Lid over the battery and instrument bay of a survey boat. Datum in mm: centre line x 0, stern y 0, deck ledge z 0.

- Clears a coaming 22 high, whose foot spans x ±151, y 115 to 768. The ledge ends at x ±174, y 805.
- Presses a sponge seal on the ledge from z 3.6; the seal pushes back with about 120 N in all.
- Hinges at x ±76: each leaf lies on a face that starts at y 96, z 6.1 and leans forward 30° from upright. Two M4 screws 36 apart, 20 up the slope.
- Two M16 latches at x ±122, y 468, seated at z 49.
- Carries a 124 mm camera at y 502 (four M4 on a 110 circle, lead through the middle) and a 64 mm antenna on an M16 stem at y 208.
- Stiffeners are bonded inside at x ±84 and y 483 to 486.
- Rain, spray and sun; 200 a year.

The lid has to drop over a coaming and still press evenly on a seal outside it. It is therefore a shallow box, 45 mm deep, with a flat rim 8 mm wide beyond its walls.

I form it from ASA sheet over a male tool, with a 2.5 mm wall. The long sides lean about 17 degrees, and the aft face leans the 30 degrees that the hinges need, so it draws freely. Upper edges are rounded to 14 mm.

Camera and antenna stand on round bosses 7 mm high, 128 and 72 mm across, with 45 degree sides that also release. The roof stays flat to y 576, because the camera's boss reaches y 574; ahead of that it curves down to the nose. All holes are drilled after trimming.

Sheet can't follow sharp corners. Those between walls and rim and at the bosses' feet therefore have a radius of 4 mm on the tool, which leaves 1.5 mm outside, small enough for the hinge leaves, and keeps 6.9 mm of the rim's 8 flat for the seal; the bosses' upper edges have 2 mm on the tool, 4.5 mm outside, which still leaves the camera a flat 124 mm across.

The part in CadQuery (millimetres):

```python
"""Main hatch. Here z runs up from the boat's keel, so that the deck ledge, z 0 in the brief, lies at 241."""

import math
import cadquery as cq

WALL = 2.5
SHEER = 190  # the joint of hull and deck
LEDGE_Z = 241
MAIN_RIM = [(166, 88, 30), (166, 798, 76)]
MAIN_RUN = [14, 22]
MAIN_TOP = 290
MAIN_NOSE = (576, 800, 271)  # the crown falls from this y to that y and height
HATCH_SLOPE = 30  # of the aft face, from upright
RIM = 8
ROOT_R, PAD_R = 1.5, 4.5  # outside, at the feet of walls and bosses and at the bosses' upper edges; the tool has 4 and 2 there
MAIN_SEAL = 3.6  # the gap under the rim
CAMERA_Y, CAMERA_PAD = 502, (128, 7, 7)
AFT_GNSS_Y, AFT_GNSS_PAD = 208, (72, 7, 7)
STUD_HOLE = 16.5
HINGE_X = 76
HINGE_HOLES = 19
HINGE_PITCH = 36
MAIN_LATCH = (122, 468)
CAMERA_MOUNT_R = 55


def inset(corners, by, least=3):
    """The starboard corners with the stern, the sides and the bow moved inward."""
    (x, aft, aft_r), (_, fore, fore_r) = corners
    stern, side, bow = by
    return [
        (x - side, aft + stern, max(aft_r - (stern + side) / 2, least)),
        (x - side, fore - bow, max(fore_r - (side + bow) / 2, least)),
    ]


def outline(corners, z=0):
    """The whole rounded outline from its starboard corners, stern to bow."""
    (x, aft, a), (_, fore, f) = corners
    return (
        cq.Workplane("XY", origin=(0, 0, z))
        .moveTo(a - x, aft)
        .lineTo(x - a, aft)
        .tangentArcPoint((a, a))
        .lineTo(x, fore - f)
        .tangentArcPoint((-f, f))
        .lineTo(f - x, fore)
        .tangentArcPoint((-f, -f))
        .lineTo(-x, aft + a)
        .tangentArcPoint((a, -a))
        .close()
    )


def tier(corners, root, top, runs, wall=0, least=16):
    """A body from an outline at its root to its top, each side leaning in by its run; with wall, the room inside it."""
    rise = top - root
    moves = [wall * (math.hypot(run, rise) - run) / rise for run in runs]
    ends = (corners, root), (inset(corners, runs, least), top)
    return cq.Workplane(obj=cq.Solid.makeLoft([outline(inset(c, moves), z - wall).val() for c, z in ends], True))


def pad(y, z, d, high, run, wall):
    """A low round pad on the centre line; with wall, the room inside it."""
    move = wall * math.tan(math.atan2(high, run) / 2)
    return cq.Solid.makeCone(d / 2 + run - move, d / 2 - move, high, cq.Vector(0, y, z - wall))


def roots(part, z):
    """The edges at which something rises from the large level face at z."""
    level = [f for f in part.faces("%PLANE").vals() if abs(f.Center().z - z) < 0.01]
    face = max(level, key=lambda f: f.Area())
    return part.newObject([e for w in face.innerWires() for e in w.Edges()])


def drills(seat, points, d):
    """The cylinders that make holes through a shell."""
    return seat.workplane(offset=-WALL - 2).pushPoints(points).circle(d / 2).extrude(WALL + 4)


def crown(wall, foot):
    """The main hatch seen from the side, down to a height."""
    start, end, low = MAIN_NOSE
    radius = ((end - start) ** 2 + (MAIN_TOP - low) ** 2) / (2 * (MAIN_TOP - low)) - wall
    turn = math.radians(12)
    nose_y = start + radius * math.sin(turn)
    return (
        cq.Workplane("YZ", origin=(-200, 0, 0))
        .moveTo(0, MAIN_TOP - wall)
        .lineTo(start, MAIN_TOP - wall)
        .tangentArcPoint((radius * math.sin(turn), -radius * (1 - math.cos(turn))))
        .lineTo(nose_y, foot)
        .lineTo(0, foot)
        .close()
        .extrude(400)
    )


def main_hatch_body(wall=0):
    """The long lid on a slab at its rim, its crown falling toward the bow; with wall, the room inside it."""
    base, top = LEDGE_Z + MAIN_SEAL + WALL, MAIN_TOP + 2
    runs = [(top - base) * math.tan(math.radians(HATCH_SLOPE))] + MAIN_RUN
    nose_line = cq.Vector(0, MAIN_NOSE[0], MAIN_TOP - wall)
    p = (
        tier(inset(MAIN_RIM, [RIM] * 3), base, top, runs, wall, 18)
        .intersect(crown(wall, SHEER))
        .edges()
        .filter(
            lambda e: min(e.startPoint().z, e.endPoint().z) > base + 5
            and (e.Center() - nose_line).Length > 1
        )
        .fillet(14 - wall)
        .union(pad(CAMERA_Y, MAIN_TOP, *CAMERA_PAD, wall))
        .union(pad(AFT_GNSS_Y, MAIN_TOP, *AFT_GNSS_PAD, wall))
        .union(cq.Workplane("XY", origin=(0, 440, base - wall - 10)).box(400, 780, 20))
        .edges(">Z")
        .fillet(PAD_R - wall)  # both bosses are equally high
    )
    p = roots(p, MAIN_TOP - wall).fillet(ROOT_R + wall)
    return roots(p, base - wall).fillet(ROOT_R + wall)


underside = LEDGE_Z + MAIN_SEAL

# the hinge leaves lie on the sloping aft face
slope = math.radians(HATCH_SLOPE)
aft_face = cq.Workplane(
    cq.Plane(
        origin=(0, MAIN_RIM[0][1] + RIM, underside + WALL),
        xDir=(1, 0, 0),
        normal=(0, -math.cos(slope), math.sin(slope)),
    )
)
leaf_holes = [(s * HINGE_X + i * HINGE_PITCH / 2, HINGE_HOLES + 1) for s in (-1, 1) for i in (-1, 1)]

crown_top = cq.Workplane("XY", origin=(0, 0, MAIN_TOP))
latches = [(s * MAIN_LATCH[0], MAIN_LATCH[1]) for s in (-1, 1)]

pad_top = cq.Workplane("XY", origin=(0, 0, MAIN_TOP + CAMERA_PAD[1]))
camera_mounts = [
    (CAMERA_MOUNT_R, CAMERA_Y),
    (0, CAMERA_Y + CAMERA_MOUNT_R),
    (-CAMERA_MOUNT_R, CAMERA_Y),
    (0, CAMERA_Y - CAMERA_MOUNT_R),
]

result = (
    main_hatch_body()
    .intersect(outline(MAIN_RIM, underside).extrude(100))
    .cut(main_hatch_body(WALL))
    .cut(drills(aft_face, leaf_holes, 4.5))
    .cut(drills(pad_top, camera_mounts, 4.5))
    .cut(drills(crown_top, latches, STUD_HOLE))
    .cut(drills(pad_top, [(0, AFT_GNSS_Y), (0, CAMERA_Y)], STUD_HOLE))
)
```
